Patients rest a freshly operated arm in these cuffs for half an hour, so the metal bed needs a cushion. The bed is 76 mm long along the limb. Across, it is flat for 52 mm, then bends up 25° on each side over an inner radius of 30, and ends in wings 18 long. A wipe-clean skin, 1.5 thick, is glued over the cushion, and a tape binds both together round the edge. No edge of the bed may be felt. The limb weighs up to 50 N, and someone may lean 150 N on it. The strap round the limb is 94 wide. There are four cuffs on each machine, so 800 a year.

What matters is soft edges and low pressure, so the cushion is larger than the bed in every direction. It is 120 mm along the limb, 22 beyond the metal at each end and wider than the strap. Its wings are 26 long, 8 beyond the metal's. What hangs over the metal softens the edges but carries little, for nothing firm lies under it. Taking only the flat middle of the bed, 50 N over 76 × 52 mm is 12.7 kPa.

It is foam, 6 mm thick. At that thickness it follows the bed's bends without a mould: it is laser cut flat, laid into the trough and glued. Its upper side then curves at a radius of 24.

Corners are rounded by 20, so that the binding tape runs round them without folds. There are no holes, because nothing stands up from the bed. Whether 6 mm stays soft enough when someone leans on it has to be tried on the chosen foam.

The part in CadQuery (millimetres):

```python
"""Pad foam. The limb lies along x; z = 0 is the underside of the metal bed, which is 1.5 thick, so the foam begins at z = 1.5."""

import math
import cadquery as cq

TRAY_T = 1.5
TRAY_FLAT = 26
TRAY_R = 30
TRAY_ANGLE = 25
PAD_W = 120
PAD_WING = 26
PAD_CORNER = 20
PAD_FOAM = 6


def sin(angle):
    return math.sin(math.radians(angle))


def cos(angle):
    return math.cos(math.radians(angle))


def on_bend(radius, angle, side=1):
    """The point (y, z) on a bend, at an angle from its lowest point."""
    return (side * (TRAY_FLAT + radius * sin(angle)), TRAY_T + TRAY_R - radius * cos(angle))


lift = TRAY_T
thickness = PAD_FOAM
width = PAD_W
wing = PAD_WING
corner = PAD_CORNER

outer = TRAY_R + TRAY_T - lift
inner = outer - thickness
root = on_bend(outer - thickness / 2, TRAY_ANGLE)

layer = (
    cq.Workplane("YZ")
    .moveTo(*on_bend(outer, 0, -1))
    .lineTo(*on_bend(outer, 0))
    .threePointArc(on_bend(outer, TRAY_ANGLE / 2), on_bend(outer, TRAY_ANGLE))
    .lineTo(*on_bend(inner, TRAY_ANGLE))
    .threePointArc(on_bend(inner, TRAY_ANGLE / 2), on_bend(inner, 0))
    .lineTo(*on_bend(inner, 0, -1))
    .threePointArc(on_bend(inner, TRAY_ANGLE / 2, -1), on_bend(inner, TRAY_ANGLE, -1))
    .lineTo(*on_bend(outer, TRAY_ANGLE, -1))
    .threePointArc(on_bend(outer, TRAY_ANGLE / 2, -1), on_bend(outer, 0, -1))
    .close()
    .extrude(width / 2, both=True)
)

flap = (
    cq.Workplane("XY")
    .box(width, wing, thickness, centered=(True, False, True))
    .edges("|Z and >Y")
    .fillet(corner)
    .rotate((0, 0, 0), (1, 0, 0), TRAY_ANGLE)
    .translate((0, root[0], root[1]))
)

result = layer.union(flap).union(flap.mirror("XZ"))
```
